A three-pole switch turns its blades on a rotor made of three insulating segments in line. This note is for the middle one, 20,000 a year. Measure from its mid-plane, both ways alike. Two live copper blades, 20 mm wide, cross the axis, one on each side of the mid-plane, and each needs the room from 1.5 to 8.3 mm for itself and its leaf spring. The housing supports the rotor in 36.4 mm bores from 11 to 39 mm. The end segments begin at 16.2 mm; each has a slot 12.3 mm wide across its full diameter, parallel to the blades, with its floor at 34 mm. Up to 40 N·m passes through it from one neighbour to the other. The segments must go together along the axis, without fasteners.

The slots call for a flat key at each end, so the segment is a 36 mm drum that thins to a 12 mm dog from 16 mm outward. Each dog stops at 33.8 mm, 0.2 mm short of its slot's floor, and turns inside the housing's bore together with the prongs around it. It drives over nearly 18 mm of length, so at 40 N·m the peak pressure is about 12 MPa if the flats bear evenly. The 0.3 mm of play in the slot makes them touch near the rim first, so this needs a proof test.

I compression mould it in SMC, which insulates and carries the load in one piece. The mould opens along the blades: windows and the dogs' flats all face that way and need no side cores. Each window is 20.3 mm wide and 6.8 mm high, and the web between them is 3 mm thick. The faces along the pull have 0.6° of draft, and the end faces lean by 0.5 mm for the same reason.

The model, in build123d:

```python
"""Middle rotor."""

from math import radians, tan
from build123d import *

PITCH = 50
DRAFT = 0.6
SEAT = 0.3
DRUM_D = 36
DRUM_END = 16
DOG = 12
BLADE_ROOM = 8.3
BLADE_W = 20
PEG_H = 1.5
WEB = 2 * PEG_H  # open blades rest on the web and, outside the drum, on each other's pegs, 1.5 high; a fixed contact that enters between them lifts each by 0.5
GAP = 0.2  # end play at each end of each rotor segment


def side(x, way):
    return Plane((x, 0, 0), x_dir=(0, 0, 1), z_dir=(way, 0, 0))


def slant(depth):
    return abs(depth) * tan(radians(DRAFT))


def across(z0, z1, y0, y1, x=0):
    """Cuts a pocket in from both sides of a rotor, of this size at +-x and wider outward."""
    depth = DRUM_D / 2 + 1 - x
    for way in (1, -1):
        with BuildSketch(side(way * (x + depth), -way)) as mouth, Locations(((z0 + z1) / 2, way * (y0 + y1) / 2)):
            Rectangle(z1 - z0 + 2 * slant(depth), y1 - y0 + 2 * slant(depth))
        extrude(mouth.sketch, depth, taper=DRAFT, mode=Mode.SUBTRACT)


def drum(steps):
    """A rotor's body from (radius, z), with a window for each blade. Its shoulders lean, for draft."""
    with BuildPart() as rotor:
        with BuildSketch(Plane.XZ):
            Polygon(*steps, align=None)
        revolve(axis=Axis.Z)
        for z0, z1 in ((WEB / 2, BLADE_ROOM), (-BLADE_ROOM, -WEB / 2)):
            across(z0, z1, -(BLADE_W + SEAT) / 2, (BLADE_W + SEAT) / 2)
    return rotor.part


# The rotor is three segments, keyed by dogs inside the bearing rings
r, tip = DRUM_D / 2, PITCH - DRUM_END - GAP
with BuildPart() as rotor:
    add(drum([(0, -tip), (r, 0.5 - tip), (r, tip - 0.5), (0, tip)]))
    for z0, z1 in ((DRUM_END, PITCH), (-PITCH, -DRUM_END)):  # a dog at each end
        across(z0, z1, DOG / 2, DRUM_D)
        across(z0, z1, -DRUM_D, -DOG / 2)

result = rotor.part
```
